An MPO adapter's front half passes through a 9.7 x 13.1 mm cutout and joins a rear half; measure z from the optical plane to the mouth at 10.1 mm, and x towards the key. The rear half ends at z = 1.5 and has a socket down to z = 0, 7.3 (x) by 12.1 mm with R1 corners, centred at x = 0.25; a 0.2 mm spring clip slides on from that end to lie at z = 1.55 to 7.75, 9.05 x 12.55 mm inside, open for at least 4.6 mm at the middle of both narrow sides beyond z = 3.15, with 5.2 mm wide leaves on the broad sides, whose ends at z = 2.6 stand out 0.2 mm and move in 0.6 mm from there. The IEC 61754-7 port needs a 5.05 x 9.7 mm channel, a 2.6 mm key slot to x = 3.3, an 8 x 12.65 mm pocket from z = 8.3, and room for 2.4 mm wide latch arms reaching y = ±5.48 and swinging out 0.42 mm. Cables pull with 45 N; 240,000 a year, V-0.

The part is a closed tube in PBT-GF30 V-0, injection moulded and parted where the neck meets the rim. The rim is 9.45 x 12.95 mm, which clears the cutout and holds the clip from the front. The neck behind it is 0.4 mm smaller each way, so the clip lies flush, and it tapers by 0.5° towards the end where the clip slides on.

Behind the latch arms the smaller neck would leave about 0.3 mm of wall. Pads 4.2 mm wide keep the full height there, in the space that the clip leaves open. Tapered reliefs, 6.4 mm wide, let the clip's leaves move in.

The spigot is 7.6 x 12.4 mm, 0.15 mm tight a side all round, as the shear joint of an ultrasonic weld. A 0.3 mm pilot, 0.02 mm clear a side, centres it first. The weld covers about 44 mm², so 45 N means 1 MPa. Notches at the mouth remove the 0.15 mm skin that the pocket would leave.

The model, in FreeCAD:

```python
"""Front housing."""

import math
import FreeCAD as App
import Part
from FreeCAD import Vector

DRAFT = 0.5
BODY_W, BODY_H, BODY_R, MOUTH = 9.45, 12.95, 0.3, 10.1
FLANGE_T = 3
ROOT_H = 13.1
NOTCH_W, NOTCH_L, NOTCH_ARCH = 2.6, 2.1, 0.3
SEAM = FLANGE_T / 2
RECESS_END, PAD_W, PAD_FROM, LAND_W = 7.8, 4.2, 3.2, 3  # the front wall keeps its full height behind the latch arms
RELIEF_W, RELIEF_SLOPE = 6.4, 3  # room for the clip's leaves to give
SOCKET_W, SOCKET_H, SOCKET_R = 7.3, 12.1, 1  # takes the front housing's spigot
SOCKET_X = 0.25  # off centre, so that the halves meet only with their keys opposed
MELT, PILOT_PLAY, PILOT_L = 0.15, 0.02, 0.3  # the spigot is tight all round: the weld's shear joint
POCKET_W, POCKET_D, POCKET_DEPTH = 8, 12.65, 1.8  # takes the 12.4 x 7.7 sleeve; shallow in this short adapter
CHANNEL_W, CHANNEL_D, KEY_W, KEY_REACH = 5.05, 9.7, 2.6, 3.3
MOUTH_LEAD, CHANNEL_LEAD = 0.2, 0.4
FLOOR = MOUTH - POCKET_DEPTH
SLOT_SPANS = ((0, 11), (3.2, 11.15), (6.5, 11.55), (FLOOR, 12))  # z and span: the slots follow the spread arms
ARM_W = 2.4
LATCH_PLAY = 0.1
CLIP_T = 0.2
CLIP_R = 1.2
NECK_W, NECK_H = BODY_W - 2 * CLIP_T, BODY_H - 2 * CLIP_T


def lean(rise, angle=DRAFT):
    """How far a sloping wall moves sideways over a rise."""
    return rise * math.tan(math.radians(angle))


def rectangle(width, height, z, x=0):
    """A horizontal rectangle at height z, centred on x."""
    w, h = width / 2, height / 2
    return Part.makePolygon([
        Vector(x - w, -h, z),
        Vector(x + w, -h, z),
        Vector(x + w, h, z),
        Vector(x - w, h, z),
        Vector(x - w, -h, z),
    ])


def rounded(width, height, radius, z, x=0):
    """A rectangle with rounded corners."""
    w, h = width / 2, height / 2
    a, b = w - radius, h - radius
    up = Vector(0, 0, 1)
    return Part.Wire([
        Part.makeCircle(radius, Vector(x + a, b, z), up, 0, 90),
        Part.makeLine(Vector(x + a, h, z), Vector(x - a, h, z)),
        Part.makeCircle(radius, Vector(x - a, b, z), up, 90, 180),
        Part.makeLine(Vector(x - w, b, z), Vector(x - w, -b, z)),
        Part.makeCircle(radius, Vector(x - a, -b, z), up, 180, 270),
        Part.makeLine(Vector(x - a, -h, z), Vector(x + a, -h, z)),
        Part.makeCircle(radius, Vector(x + a, -b, z), up, 270, 360),
        Part.makeLine(Vector(x + w, -b, z), Vector(x + w, b, z)),
    ])


def arch(width, top, bottom, y):
    """An upright outline with an arched lower end."""
    x, spring = width / 2, bottom + NOTCH_ARCH
    left, right = Vector(-x, y, spring), Vector(x, y, spring)
    sides = Part.makePolygon([left, Vector(-x, y, top), Vector(x, y, top), right])
    return Part.Wire(sides.Edges + [Part.Arc(right, Vector(0, y, bottom), left).toShape()])


def channel(z, grow):
    """The outline of the guide channel and key slot, grown all round."""
    x, r = CHANNEL_W / 2 + grow, CHANNEL_D / 2 + grow
    key_x, key_y = KEY_REACH + grow, KEY_W / 2 + grow
    y = math.sqrt(r**2 - x**2)
    return Part.Wire([
        Part.makeLine(Vector(key_x, -key_y, z), Vector(key_x, key_y, z)),
        Part.makeLine(Vector(key_x, key_y, z), Vector(x, key_y, z)),
        Part.makeLine(Vector(x, key_y, z), Vector(x, y, z)),
        Part.Arc(Vector(x, y, z), Vector(0, r, z), Vector(-x, y, z)).toShape(),
        Part.makeLine(Vector(-x, y, z), Vector(-x, -y, z)),
        Part.Arc(Vector(-x, -y, z), Vector(0, -r, z), Vector(x, -y, z)).toShape(),
        Part.makeLine(Vector(x, -y, z), Vector(x, -key_y, z)),
        Part.makeLine(Vector(x, -key_y, z), Vector(key_x, -key_y, z)),
    ])


def port():
    """The room inside one end of an adapter."""
    # guide channel and key slot
    lead_from = FLOOR - CHANNEL_LEAD
    grow = lean(lead_from)
    guide = Part.makeLoft([channel(0, 0), channel(lead_from, grow)], True, True)
    lead = Part.makeLoft([channel(lead_from, grow), channel(FLOOR, grow + CHANNEL_LEAD)], True, True)

    # slots for the latch arms
    sections = [rectangle(ARM_W + LATCH_PLAY + 2 * lean(z), span, z) for z, span in SLOT_SPANS]
    slots = Part.makeLoft(sections, True, True)

    # sleeve pocket
    pocket = Part.makeCylinder(POCKET_D / 2, POCKET_DEPTH, Vector(0, 0, FLOOR)).common(
        Part.makeBox(POCKET_W, 2 * POCKET_D, POCKET_DEPTH, Vector(-POCKET_W / 2, -POCKET_D, FLOOR))
    )

    # notches, where the pocket would leave only a thin skin
    notches = Part.Face(arch(NOTCH_W, MOUTH, MOUTH - NOTCH_L, -ROOT_H / 2)).extrude(Vector(0, ROOT_H, 0))

    return guide.fuse(lead).fuse(slots).fuse(pocket).fuse(notches)


def pocket_sides(housing):
    """The two straight edges of the sleeve pocket at a mouth."""
    return [
        e
        for e in housing.Edges
        if abs(e.CenterOfMass.z - MOUTH) < 0.01 and abs(abs(e.CenterOfMass.x) - POCKET_W / 2) < 0.01
    ]


# rim
housing = Part.Face(rounded(BODY_W, BODY_H, BODY_R, RECESS_END)).extrude(Vector(0, 0, MOUTH - RECESS_END))

# neck for the clip
inset = lean(RECESS_END - SEAM)
neck = Part.makeLoft(
    [
        rounded(NECK_W - 2 * inset, NECK_H - 2 * inset, CLIP_R - inset, SEAM),
        rounded(NECK_W, NECK_H, CLIP_R, RECESS_END),
    ],
    True,
    True,
)
housing = housing.fuse(neck)

# pads behind the latch arms
inset = lean(RECESS_END - PAD_FROM)
pads = Part.makeLoft(
    [
        rectangle(PAD_W - 2 * inset, BODY_H - 2 * inset, PAD_FROM),
        rectangle(PAD_W, BODY_H, RECESS_END),
    ],
    True,
    True,
)
housing = housing.fuse(pads)

# lands for the clip's base
housing = housing.fuse(Part.makeBox(LAND_W, NECK_H, PAD_FROM - SEAM, Vector(-LAND_W / 2, -NECK_H / 2, SEAM)))

# reliefs under the leaves
relief_t = BODY_W - SOCKET_W - 2 * (SOCKET_X + MELT)
inset = lean(RECESS_END - SEAM, RELIEF_SLOPE)
for x in (-BODY_W / 2, BODY_W / 2):
    relief = Part.makeLoft(
        [
            rectangle(relief_t, RELIEF_W, SEAM, x),
            rectangle(relief_t - 2 * inset, RELIEF_W - 2 * inset, RECESS_END, x),
        ],
        True,
        True,
    )
    housing = housing.cut(relief)

# spigot and its pilot
for over, end in ((MELT, PILOT_L), (-PILOT_PLAY, 0)):
    outline = rounded(SOCKET_W + 2 * over, SOCKET_H + 2 * over, SOCKET_R + over, end, SOCKET_X)
    housing = housing.fuse(Part.Face(outline).extrude(Vector(0, 0, SEAM - end)))

housing = housing.cut(port()).removeSplitter()
housing = housing.makeChamfer(MOUTH_LEAD, pocket_sides(housing))

result = housing
Part.show(result)
```
